Needed: the upper half of a folding propeller's hub, 4,000 a year.

The two blades turn on steel sleeves, 8 mm outside, standing 30 mm apart on the lower hub. This part lies on the sleeves' ends and is clamped there by an M4 screw through each. Shims of 14 mm diameter round the sleeves bear against its underside.

- Datum: the motor axis, midway between the sleeves.
- The propeller turns at 10,800 rpm. Each blade pulls outward with about 0.9 kN, shared about equally between this part and the lower hub.
- Two M3 button screws, with 5.7 mm heads, hold the hub to the motor. They stand 9.5 mm from the axis, square to the line of the sleeves, below this part. A key must reach them from above with the propeller assembled.
- It must not upset the balance. Outdoor use.

At 4,000 a year a flat part with two holes pays for a die. Piercing and blanking in one stroke also keeps the holes true to the outline, which helps the balance. The material is 3 mm aluminium 6061-T6, tumbled and anodised.

The ends are rounded at 8 mm radius, so each covers its 14 mm shim. Between them the cap narrows to 10 mm. Its edge is then 5 mm from the axis, while the M3 heads begin at 6.65 mm, so a key passes straight down beside it.

The waist is also the weakest section. Half of 0.9 kN on 10 x 3 mm is 15 MPa, little for this alloy. Fillets of 6 mm lead the waist into the round ends. The holes are 4.2 mm, a close fit on the M4 screws.

The model, in build123d:

```python
"""Hub cap."""

from build123d import *

M4_CLEAR = 4.3
HINGE_R = 15
YOKE_W = 16
CAP_T = 3
CAP_WAIST = 10
CAP_FILLET = 6
SIDES = (-1, 1)
HINGES = [(way * HINGE_R, 0) for way in SIDES]

with BuildPart() as cap:
    with BuildSketch() as plan:
        with Locations(*HINGES):
            Circle(YOKE_W / 2)
        Rectangle(2 * HINGE_R, CAP_WAIST)
        fillet([v for v in plan.vertices() if abs(abs(v.Y) - CAP_WAIST / 2) < 0.01], CAP_FILLET)
    extrude(amount=CAP_T)
    with Locations(*HINGES):
        Hole((M4_CLEAR - 0.1) / 2)

result = cap.part
```
